- Closes a 38 mm high equipment bay in a hexacopter and carries the battery. 60 a year; dry, dusty air.
- Datum: aircraft centre, X forward, mm.
- Six arm brackets, at 30° and every 60°, already located from below: M3 threads at radii 128 and 141, 14.5 each side of the arm's line. Each loads the plate with 250 N in its plane. From radius 149 they curve up past it.
- Four gussets: M3 threads at (±68, ±75.75) and (±68, ±85.75).
- More M3 fixings: cover posts (±58, ±84); mast feet at radius 136, 150° and 330°; battery frame (0 and 50, ±45), though with 2.9 mm tapping screws; battery stop, 7 × 60, at (−145, ±22).
- A 20 mm strap at x = −124 holds a pack 77 wide.
- The 96 mm round power board below the centre must come out with the plate in place. Leads rise at x = 63.
- A radio on top sheds 5 W into it.

This is a flat piece with many holes, needed 60 times a year, so I laser-cut it from sheet. Aluminium spreads the radio's 5 W. At an arm's 40 mm tab, two screw holes leave 32.8 × 1.52 = 50 mm², so 250 N makes only 5 MPa. The stress is highest further in, where the 13 mm strip between the side window and the plate's edge bends: 125 N on each side, over the 12 mm from the tab to the window's end, makes up to 125 × 12 / (1.52 × 13² / 6) = 35 MPa. That is still little against a yield near 500 MPa; 7075-T6 keeps so thin a sheet from taking a set in rough handling.

The brackets are located from below, so this plate mustn't locate them again. Its bracket holes are 3.6 mm and its gusset holes 4 mm, and it drops over all 32 threads.

The 104 × 58 mm window lets the round board out on edge. A narrow window at x = 63 passes the leads, and three more save mass. Two 26 × 5 mm slots take the strap beside the pack. At the rear the outline grows a 62 mm wide tab, because the battery stop would otherwise overhang the edge at x = −143.

The model, in CadQuery:

```python
"""Top plate."""

import math
import cadquery as cq

M3_CLEAR = 3.4
M3_COARSE = 3.6
M3_WIDE = 4
CORNER = 3.5  # radius of the outline's corners
ARMS = [30 + 60 * k for k in range(6)]
TOP_T = 1.52
PLATE_X, PLATE_Y, PLATE_R, TAB_W = 143, 110, 149, 40  # PLATE_R: from the centre to the edge at each arm
BOARD_WINDOW = (-14, 0, 104, 58)  # the power board is tilted out through it
DECK_WINDOWS = [(63, 0, 14, 60), BOARD_WINDOW, (0, 88, 64, 18), (0, -88, 64, 18), (-92, 0, 28, 54)]
POST_AT = (58, 84)
PIVOT_R = 155
FORK_MID = -20.5
FORK_PITCH = (13, 29)
FORK_SCREWS = [(FORK_MID + sx * FORK_PITCH[0] / 2, sy * FORK_PITCH[1] / 2) for sx in (-1, 1) for sy in (-1, 1)]
LEG_X = 76
LEG_Y = 79
SOCKET_ROW, SOCKET_ENDS = 8, (-16.5, 20)
GUSSET_SCREW = 5
GUSSET_X, GUSSET_Y = LEG_X - SOCKET_ROW, LEG_Y + sum(SOCKET_ENDS) / 2
MAST_R = 136
MAST_ARMS = (150, 330)
BATTERY = (195, 77, 64)
BATTERY_X = -42
BATTERY_END = BATTERY_X - BATTERY[0] / 2
STRAP_X = -124
STRAP_W = 20
HOOP_SCREWS = [(x, y) for x in (0, 50) for y in (-45, 45)]
BATTERY_STOP = (7, 60, 4.76)
STOP_GAP = 2
STOP_SCREW = 22
BATTERY_STOP_X = BATTERY_END - STOP_GAP - BATTERY_STOP[0] / 2
SIDES = (1, -1)
QUARTERS = [(x, y) for x in SIDES for y in SIDES]


def polar(radius, angle, across=0):
    c, s = math.cos(math.radians(angle)), math.sin(math.radians(angle))
    return radius * c - across * s, radius * s + across * c


FORK_HOLES = [polar(PIVOT_R + x, a, y) for a in ARMS for x, y in FORK_SCREWS]
GUSSET_HOLES = [(sx * GUSSET_X, sy * GUSSET_Y + s * GUSSET_SCREW) for sx, sy in QUARTERS for s in SIDES]
STOP_HOLES = [(BATTERY_STOP_X, s * STOP_SCREW) for s in SIDES]
POST_HOLES = [(sx * POST_AT[0], sy * POST_AT[1]) for sx, sy in QUARTERS]
MAST_HOLES = [polar(MAST_R, a) for a in MAST_ARMS]


def plate_outline():
    c, s = polar(1, ARMS[0])
    quarter = [(PLATE_X, (PLATE_R - PLATE_X * c) / s), ((PLATE_R - PLATE_Y * s) / c, PLATE_Y), (TAB_W / 2, PLATE_Y), (TAB_W / 2, PLATE_R)]
    half = quarter + [(-x, y) for x, y in reversed(quarter)]
    return half + [(-x, -y) for x, y in half]


def rounded_plate(x, y, length, width, radius):
    return cq.Workplane("XY").center(x, y).rect(length, width).extrude(TOP_T).edges("|Z").fillet(radius)


plate = cq.Workplane("XY").polyline(plate_outline()).close().extrude(TOP_T).edges("|Z").fillet(CORNER)

# a tab for the battery's stop
plate = plate.union(rounded_plate(BATTERY_STOP_X + 3, 0, BATTERY_STOP[0] + 8, BATTERY_STOP[1] + 2, 2))

for x, y, length, width in DECK_WINDOWS:
    plate = plate.cut(rounded_plate(x, y, length, width, 5))

plate = plate.cut(
    cq.Workplane("XY")
    .pushPoints([(STRAP_X, s * (BATTERY[1] / 2 + 2.5)) for s in SIDES])
    .slot2D(STRAP_W + 6, 5)
    .extrude(TOP_T)
)

for holes, d in ((POST_HOLES + MAST_HOLES + STOP_HOLES, M3_CLEAR), (FORK_HOLES + HOOP_SCREWS, M3_COARSE), (GUSSET_HOLES, M3_WIDE)):
    plate = plate.faces(">Z").workplane(origin=(0, 0, 0)).pushPoints(holes).hole(d)

result = plate
```
